The foot joins a robot arm's lowest joint to its mounting plate. Heights count from the plate, angles round the joint's axis.

- Plate: four M8 threads on Ø170 mm at 45°, 135°, 225° and 315°; two Ø8 mm pins on the same circle at 0° and 180°, 8 mm high.
- Joint: its housing, Ø150 mm outside, ends at 100 mm and turns, so it mustn't touch the foot. Its fixed spigot of Ø137.94 mm reaches down to 87 mm and has twelve radial M5 threads at 93.25 mm, the first at 15°. A rubber band, 1.5 mm thick, covers that seam.
- An M20 x 1.5 cable gland enters at 90°, 30 mm up. A thin lead enters at 155°, 7 mm up, through a grommet for a 5.5 mm hole. Both continue up the middle.
- Peak load: 390 Nm about the axis, and 390 Nm of tilt.
- Splash-proof; 500 a year.

Cables up the middle and a round joint on top suggest a thick aluminium tube, turned all over. It is 190 mm wide at the base, to surround the bolts, and tapers to the joint's 150 mm. The 128 mm bore leaves a 5 mm ledge at 87 mm, on which the spigot stands.

Four flared recesses, milled into the taper, give access to the bolts. Their heads sit on 17 mm of metal. Tilt straight away from one bolt pulls it with 390 / (2 x 0.085) = 2.3 kN, little for an M8.

One pin hole is round and locates the foot. The other is a radial slot 10 mm long, which only stops it from turning, so a small error between the pins doesn't jam it.

At the top, a groove takes the rubber band over twelve countersunk holes. The joint's 390 Nm puts 390 / (12 x 0.069) = 471 N on each screw.

The cable gland's seat is a flat, sunk to 87.5 mm from the axis. The gland's hexagon needs Ø28 mm of it, and at the top edge of that circle the taper is only 88 mm out. At 89 mm from the axis, the top 3 mm would be missing and the gland could leak. The seat is Ø36 mm, so that a 24 mm socket fits round the gland; its top 2.4 mm run out into the taper, clear of the hexagon.

CAD program (CadQuery, mm):

```python
"""Foot."""

import math
import cadquery as cq

BASE_HEIGHT = 180.7  # mounting plate to the arm's second axis
CLEAR = {2: 2.4, 3: 3.4, 4: 4.5, 5: 5.5, 6: 6.6, 8: 9}
COUNTERBORE = {3: 6, 4: 7.5, 5: 9.5, 6: 11, 8: 14.5}
REAM_STOCK = 0.15
SUNK_HEAD = 2.24  # ISO 10642: head over thread diameter
SEAM_GAP = 0.3
BAND_THICK = 1.5

# the large joint
LARGE_R, LARGE_OUT, BAND, SOCKET_WALL = 75, 80.7, 13, 4.5
SEAM_SCREWS, SEAM_M = 12, 5
GROOVE = LARGE_R - BAND_THICK
SPIGOT = GROOVE - SOCKET_WALL

FOOT_R, SKIRT, BORE = 95, 22, 64
BOLT_R, BOLT_HOLE, SUNK = 85, 8.5, 6
PIN, PIN_DEPTH, PIN_SLOT = 8, 10, 10
GLAND_Z = 30
TOP, PIN_HOLE = BASE_HEIGHT - LARGE_OUT, PIN + 0.03
OUTLET_D, OUTLET_AT, OUTLET_Z = 5.5, 155, 7  # the hole for the thin lead passes its plug


def polar(r, degrees):
    return r * math.cos(math.radians(degrees)), r * math.sin(math.radians(degrees))


def around(tool, count, start):
    """Copies of a tool, evenly spaced about the foot's axis."""
    return [tool.rotate((0, 0, 0), (0, 0, 1), start + 360 * k / count) for k in range(count)]


# body, with the socket of the seam: band groove, and bore with a lead-in
end, root = TOP - SEAM_GAP, TOP - BAND
foot = (
    cq.Workplane("XZ")
    .polyline([
        (BORE, 1), (BORE + 1, 0), (FOOT_R - 1, 0), (FOOT_R, 1),
        (FOOT_R, SKIRT), (LARGE_R, root - 2), (LARGE_R, root),
        (GROOVE, root), (GROOVE, end),
        (SPIGOT + 0.4, end), (SPIGOT, end - 0.4), (SPIGOT, root), (BORE, root),
    ])
    .close()
    .revolve(360, (0, 0, 0), (0, 1, 0))
)

# countersunk radial holes of the seam
head, clear = SUNK_HEAD * SEAM_M + 2 * 0.1, CLEAR[SEAM_M]
screw = (
    cq.Workplane("XZ", origin=(0, 0, TOP - BAND / 2 - 0.25))
    .polyline([
        (GROOVE, 0), (GROOVE, head / 2), (GROOVE - (head - clear) / 2, clear / 2),
        (SPIGOT - 1, clear / 2), (SPIGOT - 1, 0),
    ])
    .close()
    .revolve(360, (0, 0, 0), (1, 0, 0))
)
for tool in around(screw, SEAM_SCREWS, 180 / SEAM_SCREWS):
    foot = foot.cut(tool)

# flared recesses for the bolts
flare = 20 + 9 * math.sqrt(2)
recess = (
    cq.Workplane("XY", origin=(BOLT_R + 1, 0, SKIRT + 1))
    .moveTo(*polar(9, 135))
    .threePointArc((-9, 0), polar(9, 225))
    .lineTo(20, -flare)
    .lineTo(20, flare)
    .close()
    .extrude(TOP)
)
for tool in around(recess, 4, 45):
    foot = foot.cut(tool)

foot = (
    foot.copyWorkplane(cq.Workplane("XY", origin=(0, 0, SKIRT + 1)))
    .polarArray(BOLT_R, 45, 360, 4)
    .cboreHole(BOLT_HOLE, COUNTERBORE[8], SUNK)
)

# a blind dowel hole, with its drill 1 deeper
core = round(PIN_HOLE - REAM_STOCK, 1)
pin_hole = (
    cq.Workplane("XZ", origin=(BOLT_R, 0, 0))
    .polyline([
        (0, 0), (PIN_HOLE / 2, 0), (PIN_HOLE / 2, PIN_DEPTH), (core / 2, PIN_DEPTH),
        (core / 2, PIN_DEPTH + 1), (0, PIN_DEPTH + 1 + 0.3 * core),
    ])
    .close()
    .revolve(360, (0, 0, 0), (0, 1, 0))
)
# one pin locates the foot; the other stands in a radial slot, and only clocks it
pin_slot = cq.Workplane("XY", origin=(-BOLT_R, 0, 0)).slot2D(PIN_SLOT, PIN_HOLE).extrude(PIN_DEPTH)
foot = foot.cut(pin_hole).cut(pin_slot)

# M20 x 1.5 cable gland, with room for its socket
gland = cq.Workplane("XZ", origin=(0, FOOT_R - 7.5, GLAND_Z))
foot = foot.cut(gland.circle(36 / 2).extrude(-10)).cut(gland.circle(20 / 2).extrude(30))

outlet = (
    cq.Workplane("YZ", origin=(BORE - 1, 0, OUTLET_Z))
    .circle(OUTLET_D / 2)
    .extrude(FOOT_R - BORE + 2)
    .rotate((0, 0, 0), (0, 0, 1), OUTLET_AT)
)
foot = foot.cut(outlet)

result = foot
```
